Brush deck and squeegee of a floor scrubber each hang on four equal arms that keep them level as they rise and fall. Design that arm.

- It joins two parallel 10 mm pins, 150 mm apart.
- At each pin it holds a flanged acetal bush: 12 mm outside, 6 mm long under an 18 mm flange.
- Along the pins, 6.3 mm is free beside the flange.
- It swings from about 35° below level to 1.6° above it.
- Under the two lower arms of each tool lies the tool's level base plate. Its top is 12.8 mm below the centre of the pin on the tool, and it reaches 31 mm from that pin toward the other one.
- If the tool catches on a sill, the push of the wheels puts up to 900 N along the arm, either way.
- It is splashed with water and detergent.
- All eight in a machine are alike: 8,000 a year.

With the load along the line of the pins, a flat bar with round ends does the job, and at 8,000 a year a flat laser-cut piece needs no bending or welding.

The thickness is 6 mm: the bush body then has its full length in steel, and the arm fits the 6.3 mm beside the flange. The width is 22 mm, which supports the 18 mm flange with 2 mm to spare all round. Beside a hole, 10 × 6 mm of steel remain, so 900 N makes 15 MPa.

The tool's base plate allows no more width. At 1.6° above level, the lower edge of a 24 mm arm is 12 + 31 × tan 1.6° = 12.9 mm below the pin where the plate ends, and the plate's top is at 12.8 mm: they touch. The edge of the 22 mm arm is 11.9 mm below the pin there, which leaves 0.9 mm over the plate.

S235 is ample. The two holes are reamed to 12 mm in a jig, because a laser-cut bore is too rough for a pressed bush and the 150 mm must agree between arms, or the lift binds. The piece is tumbled and zinc plated against splashes.

CAD program (FreeCAD, mm):

```python
"""Link."""

import FreeCAD as App
import Part
from FreeCAD import Vector

LINK_L = 150
LINK_W = 22  # at 24 it touches the tool's base plate at the top of the lift
LINK_T = 6
BUSH_D = 12

r = LINK_W / 2
outline = Part.Wire([
    Part.LineSegment(Vector(0, -r, 0), Vector(LINK_L, -r, 0)).toShape(),
    Part.Arc(Vector(LINK_L, -r, 0), Vector(LINK_L + r, 0, 0), Vector(LINK_L, r, 0)).toShape(),
    Part.LineSegment(Vector(LINK_L, r, 0), Vector(0, r, 0)).toShape(),
    Part.Arc(Vector(0, r, 0), Vector(-r, 0, 0), Vector(0, -r, 0)).toShape(),
])
link = Part.Face(outline).extrude(Vector(0, 0, LINK_T))

for x in (0, LINK_L):
    link = link.cut(Part.makeCylinder(BUSH_D / 2, LINK_T + 2, Vector(x, 0, -1)))

result = link
Part.show(result)
```
